- Job: takes power off a petrol engine at 3,600 rpm, 16 N·m, for two V-belts of section A.
- Shaft: 20 mm in diameter and 37 mm long from a 25 mm shoulder, which is the datum; 6 × 6 × 28 mm key, M8 thread in the end.
- First belt, in a plane 15 mm from the shoulder: drives an alternator with a 75 mm datum pulley at 4,200 to 4,400 rpm.
- Second belt, in a plane 37 mm from the shoulder: drives a broom pulley of 202 mm datum diameter at 1,300 to 1,450 rpm. It serves as a clutch, and slips at each start.
- Room: a bolt head faces the shaft 63 mm from the shoulder.
- Grit, wet and salt.
- 12 a year.

Both grooves go in one turned piece, so one key and one end bolt hold them and their spacing can't shift. Aluminium keeps the overhung weight off the crankshaft. Anodising protects the grooves, since one belt slips in them at every start.

The broom groove is near the smallest that section A allows: 81 mm outside, 75 mm datum. It gives 3,600 × 75 / 202 = 1,340 rpm. The alternator groove is 96 mm outside and gives about 4,300 rpm. At these diameters both need 34 degree flanks.

The piece is 47 mm long. An 8 mm deep counterbore, 36 mm wide, sinks the washer and most of the bolt head. It leaves a 39 mm bore on the 37 mm shaft, so the washer clamps the pulley and not the shaft's end. The key presses the broached keyway with only about 30 MPa.

The model, in FreeCAD:

```python
"""Engine pulley."""

import math
import FreeCAD as App
import Part
from FreeCAD import Vector

KEYS = {16: (5, 5, 3), 20: (6, 6, 3.5), 25: (8, 7, 4)}  # DIN 6885 by shaft: width, height, depth in the shaft
BELT_X, ALT_BELT_X = 197, 175
BELT_W = 13
GROOVE_DEPTH = 11
BELT_ANGLE = 38
TIGHT_GROOVE, TIGHT_GROOVE_R = 34, 62  # ISO 4183: 34 degrees up to 118 datum diameter, and 75 datum at least
ENGINE_PULLEY_R = 40.5
ALT_DRIVE_R = 48
ENGINE_PULLEY_X, ENGINE_PULLEY_L, ALT_DRIVE_L = 160, 47, 25


def turned(points):
    """The solid of a half section in the XZ plane, turned about z."""
    section = Part.Face(Part.makePolygon(points + points[:1]))
    return section.revolve(Vector(0, 0, 0), Vector(0, 0, 1), 360)


def stepped(outside, inside=(), start=0, lead=0.5):
    """Half section of a turned piece. outside and inside: (diameter, length) from z = start up; an inside diameter of 0 is solid. Outer corners get a lead-in chamfer."""
    def chain(steps):
        z, points = start, []
        for d, length in steps:
            points += [Vector(d / 2, 0, z), Vector(d / 2, 0, z + length)]
            z += length
        return points
    corners = chain(outside) + chain(inside or [(0, sum(length for _, length in outside))])[::-1]
    points = []
    for a, p, b in zip(corners[-1:] + corners, corners, corners[1:] + corners[:1]):
        room = min((p - a).Length, (b - p).Length)
        if (p - a).cross(b - p).y < 0 and p.x > 0 and room > 2.2 * lead:
            points += [p + (a - p) * (lead / (a - p).Length), p + (b - p) * (lead / (b - p).Length)]
        else:
            points.append(p)
    return points


def keyway_top(d):
    return d / 2 - KEYS[d][2] + KEYS[d][1] + 0.3


def keyway(d):
    """The broached keyway of a hub along z."""
    return Part.makeBox(keyway_top(d), KEYS[d][0], 400, Vector(0, -KEYS[d][0] / 2, -200))


def vee(r, z, depth, width=BELT_W, angle=BELT_ANGLE):
    """Corners of a V-belt's or a groove's section, with its back at radius r."""
    narrow = width / 2 - depth * math.tan(math.radians(angle / 2))
    return [Vector(r, 0, z - width / 2), Vector(r, 0, z + width / 2),
            Vector(r - depth, 0, z + narrow), Vector(r - depth, 0, z - narrow)]


def groove(r, z):
    return vee(r, z, GROOVE_DEPTH, angle=TIGHT_GROOVE if r < TIGHT_GROOVE_R else BELT_ANGLE)


part = turned(stepped([(2 * ALT_DRIVE_R, ALT_DRIVE_L), (2 * ENGINE_PULLEY_R, ENGINE_PULLEY_L - ALT_DRIVE_L)], [(20, ENGINE_PULLEY_L - 8), (36, 8)]))
for x, r in ((ALT_BELT_X, ALT_DRIVE_R), (BELT_X, ENGINE_PULLEY_R)):
    part = part.cut(turned(groove(r, x - ENGINE_PULLEY_X)))
part = part.cut(keyway(20))

result = part.removeSplitter()
Part.show(result)
```
